A 15 mm torch cable runs through the middle of a robot's tool flange, and twists along its length as the torch turns by up to 205° either way. The parts around it are steel, with joints and edges inside their common 40 mm bore, and the cable's jacket needs protecting from them. Measured back from the tool face, the flange has a recess 60 mm wide and 5 mm deep, and the 40 mm bore runs on from there to 62 mm. The torch mount's spigot fills the first 2.5 mm of the recess, and must seat on steel. The mount itself has a 40 mm bore. The cable is renewed from time to time, and the liner with it if worn. 400 robots are built a year.

A loose sleeve is enough, if it covers every steel edge and takes little of the bore. Acetal lets the jacket slide, and turns cleanly to a thin wall.

The sleeve is 39.8 mm outside and 36.6 mm inside, so it slips in by hand and leaves the cable more than 20 mm of play. It reaches 62.5 mm back, 0.5 mm past the last steel edge. Both ends of its bore are flared. The front flare opens to 40 mm and meets the mount's bore without a step.

A collar 58 mm across holds the sleeve, trapped between recess and spigot. The space there is 2.5 mm and the collar only 2.2 mm thick. The 0.3 mm of end play makes sure that the mount seats on steel and not on plastic, which would creep and let the torch move. With the mount off, the liner pulls straight out.

The model, in build123d:

```python
"""Wrist liner. z runs along the bore toward the torch, and the tool face lies at z = 90 (TOOL_X); the torch plate is the torch's mount."""

import math
from build123d import *

FLOOR = Location()
TOOL_X = 90
LINER_COLLAR = (TOOL_X - 5, TOOL_X - 2.5)  # lies between the tool flange and the torch plate's spigot
LINER_PLAY = 0.3  # by which the collar is thinner than its room, so that the torch plate seats on steel
WRIST_LINER_PROFILE = [(19.2, 27.5), (19.9, 27.5), (19.9, LINER_COLLAR[0]), (29, LINER_COLLAR[0]), (29, LINER_COLLAR[1] - LINER_PLAY), (20, LINER_COLLAR[1] - LINER_PLAY),
                       (18.3, LINER_COLLAR[0]), (18.3, 30.5)]


def outline(points):
    """A polygon; a third number at a corner is its radius."""
    runs = []
    for before, corner, after in zip([points[-1], *points], points, [*points[1:], points[0]]):
        here = Vector(*corner[:2])
        if len(corner) < 3 or not corner[2]:
            runs.append([here])
            continue
        back, on = (Vector(*before[:2]) - here).normalized(), (Vector(*after[:2]) - here).normalized()
        half = math.acos(back.dot(on)) / 2
        reach = corner[2] / math.tan(half)
        runs.append([here + back * reach, here + (back + on).normalized() * corner[2] * (1 / math.sin(half) - 1), here + on * reach])
    return closed(runs)


def closed(runs):
    """A face through corners and three-point arcs, with straight lines between them."""
    edges = []
    for run, following in zip(runs, [*runs[1:], runs[0]]):
        if len(run) == 3:
            edges.append(Edge.make_three_point_arc(*run))
        if (run[-1] - following[0]).length > 1e-6:
            edges.append(Edge.make_line(run[-1], following[0]))
    face = Face(Wire(edges))
    return face if face.normal_at().Z > 0 else -face


def spin(profile, place=FLOOR, mode=Mode.ADD):
    """Revolves a profile of (radius, height) about the z of a place."""
    add(place * Solid.revolve(Plane.XZ * outline(profile), 360, Axis.Z), mode=mode)


with BuildPart() as liner:
    spin(WRIST_LINER_PROFILE)

result = liner.part
```
